The last reduction before a toy gearbox's output needs a gear that turns freely on a fixed 2 mm steel pin. Heights start at its seat, a 3.9 mm boss round the pin; the stop above is at 7.3 mm. It is driven by a 10-tooth pinion of module 0.5, 10.5 mm away, whose teeth span -0.6 to 2.5 mm. It drives a 46-tooth wheel, 13.92 mm away, between 3.0 and 6.6 mm. Pressure angle is 20°; the mating pinion is shifted by +0.3 module and the mating wheel by -0.3; that wheel's teeth are also thinned by 0.1 mm for backlash. The wheel's torque is 45 mN·m in normal running and 130 mN·m when an overload clutch slips, at up to 250 rpm of this gear. The gears are greased. One goes into each of 50,000 toys a year.

The two centre distances ask for 32 teeth below and 10 above. I mould both in one piece of acetal: it slides well on steel, and teeth and bore formed in the same mould half run true.

The load sits on the small pinion. When the clutch slips, a tooth takes 0.13 N·m / 11.5 mm = 11 N. Over the mating 3.6 mm face, with a form factor of about 0.3, that is 11 / (3.6 × 0.5 × 0.3) = 20 MPa. The pinion is shifted outward by 0.3 module, which thickens its roots and leaves about 1 mm of wall over the 2.1 mm bore.

The large wheel is 2.2 mm wide, enough for its lighter load, and ends 0.8 mm below the output wheel. A ring groove thins it to 1.4 mm between hub and teeth. The pinion is 4.8 mm long and covers the output wheel's full face. At 7.0 mm overall, the gear has 0.3 mm of end play.

CAD program (CadQuery, mm):

```python
"""Final cluster gear."""

from math import acos, cos, pi, radians, sin, tan
import cadquery as cq

MODULE, PRESSURE, SHIFT, BACKLASH = 0.5, radians(20), 0.3, 0.1
PINION = 10
WHEEL = 32
FACE = 2.2
FINAL_PINION_L = 4.8
PIN_D = 2


def turn(*profile):
    """A profile of (radius, height) corners revolved about z."""
    return cq.Workplane("XZ").polyline(profile).close().revolve(360, (0, 0), (0, 1))


def bore(diameter, start, end, lead=0.3):
    """A tool for a hole with a lead-in at its mouth, which is at start."""
    r, way = diameter / 2, 1 if end > start else -1
    return turn((0, start), (r + lead, start), (r, start + way * lead), (r, end), (0, end))


def gear_outline(teeth):
    """Involute teeth, the first on +x. Pinions are shifted outward; wheels inward, and they carry the backlash."""
    shift, thin, topped = (SHIFT, 0, 0.05) if teeth == PINION else (-SHIFT, BACKLASH, 0)
    pitch = MODULE * teeth / 2
    base, tip, root = pitch * cos(PRESSURE), pitch + MODULE * (1 + shift) - topped, pitch - MODULE * (1.25 - shift)
    thickness = MODULE * (pi / 2 + 2 * shift * tan(PRESSURE)) - thin
    middle = (base + tip) / 2

    def flank(radius, side, turned=0):
        roll = acos(min(base / radius, 1))
        angle = turned + side * (thickness / (2 * pitch) + tan(PRESSURE) - PRESSURE - tan(roll) + roll)
        return radius * cos(angle), radius * sin(angle)

    sketch = cq.Workplane("XY").moveTo(*flank(root, -1))
    for tooth in range(teeth):
        turned = 2 * pi * tooth / teeth
        if tooth > 0:
            sketch = sketch.lineTo(*flank(root, -1, turned))
        sketch = (
            sketch.lineTo(*flank(base, -1, turned))
            .threePointArc(flank(middle, -1, turned), flank(tip, -1, turned))
            .lineTo(*flank(tip, 1, turned))
            .threePointArc(flank(middle, 1, turned), flank(base, 1, turned))
            .lineTo(*flank(root, 1, turned))
        )
    return sketch.close()


pinion_length = FINAL_PINION_L

gear = (
    gear_outline(WHEEL)
    .extrude(FACE)
    .cut(turn((3.6, FACE), (3.8, FACE - 0.8), (5.8, FACE - 0.8), (6, FACE)))
    .union(gear_outline(PINION).extrude(FACE + pinion_length))
    .cut(bore(PIN_D + 0.1, FACE + pinion_length, 0, 0.2))
)

result = gear
```
